Please design the small toothed wheel at the tip of a robot's track arm. It runs free and returns a T10 polyurethane belt, 30 mm wide and 520 mm long. The belt's other wheel has 24 teeth, at 161.9 mm centres.

Measure from the belt's mid-plane. Two 698 bearings (8 × 19 × 6 mm) on a fixed axle carry the wheel, and their inner faces lie 8.5 mm to each side. Two guide rings, 36 mm bore, 51 mm outside and 2 mm thick, are pressed on with their outer faces 18 mm to each side.

The ground pushes with up to 200 N and the belt pulls with up to 470 N, both radially, at 256 rpm. The course is dry but gritty. We need 40 a year.

A 520 mm belt at these centres leaves 15 teeth: 2 × 161.9 + (240 + 150) / 2 + 1.3 = 520 mm. I turn the wheel from 6061-T6, which keeps the arm's tip light. The bearing seats see only 670 / (2 × 19 × 6) = 2.9 N/mm².

The outer rings turn against a steady load, so they must sit tight: the seats are bored 0.012 mm under 19. Each is 9.5 mm deep, and a land of 16.5 mm bore between them sets the bearings' distance.

The 15 grooves are 3 mm deep with round bottoms, and are milled from both ends. That works because the guide rings are separate. They press onto end spigots of 36.09 mm, which lie inside the 39.9 mm circle of the groove bottoms, so each ring seats on an unbroken cylinder. Between the rings the belt has 32 mm, 1 mm free on each side.

CAD program (CadQuery, mm):

```python
"""Tip pulley. z is its axis, and z = 0 is one end face; the belt's mid-plane is z = 18."""

import math
import cadquery as cq

EDGE = 0.5  # lead-in on the bearing seats
BELT_PITCH = 10
BELT_CORD = 0.93
TIP_TEETH = 15
TIP_R = TIP_TEETH * BELT_PITCH / (2 * math.pi) - BELT_CORD
GROOVE_DEPTH, GROOVE_R, GROOVE_FLAT, GROOVE_FLANK = 3, 2, 1.2, 25  # round-bottomed
PULLEY_W, FLANGE_T, FLANGE_PRESS = 36, 2, 0.09
TIP_SPIGOT = 36
SEAT_PRESS = 0.012
TIP_BEARING = (8, 19, 6, 11.4)
TIP_SEAT = 9.5


def polar(radius, angle):
    return radius * math.cos(math.radians(angle)), radius * math.sin(math.radians(angle))


def groove_path(rim):
    """The centre line of a belt groove's round corners, in from outside the rim and out again."""
    x, y = rim - GROOVE_DEPTH + GROOVE_R, GROOVE_FLAT / 2
    dx, dy = polar(GROOVE_DEPTH + GROOVE_R, GROOVE_FLANK)
    return [(x + dx, -y - dy), (x, -y), (x, y), (x + dx, y + dy)]


TIP_BORE, TIP_LAND = TIP_BEARING[1] - SEAT_PRESS, TIP_BEARING[1] - 2.5

rim = cq.Workplane("XY", origin=(0, 0, FLANGE_T)).circle(TIP_R).extrude(PULLEY_W - 2 * FLANGE_T)
pulley = (
    cq.Workplane("XY")
    .circle((TIP_SPIGOT + FLANGE_PRESS) / 2)
    .extrude(PULLEY_W)
    .faces("<Z or >Z")
    .edges()
    .chamfer(0.3)
    .union(rim)
    .faces(">Z")
    .workplane()
    .cboreHole(TIP_LAND, TIP_BORE, TIP_SEAT)
    .faces("<Z")
    .workplane()
    .hole(TIP_BORE, TIP_SEAT)
    .faces("<Z or >Z")
    .edges(cq.selectors.RadiusNthSelector(0))
    .chamfer(EDGE)
)

groove = cq.Workplane("XY").polyline(groove_path(TIP_R)).close().offset2D(GROOVE_R).extrude(PULLEY_W)
for k in range(TIP_TEETH):
    pulley = pulley.cut(groove.rotate((0, 0, 0), (0, 0, 1), 360 * k / TIP_TEETH))

result = pulley
```
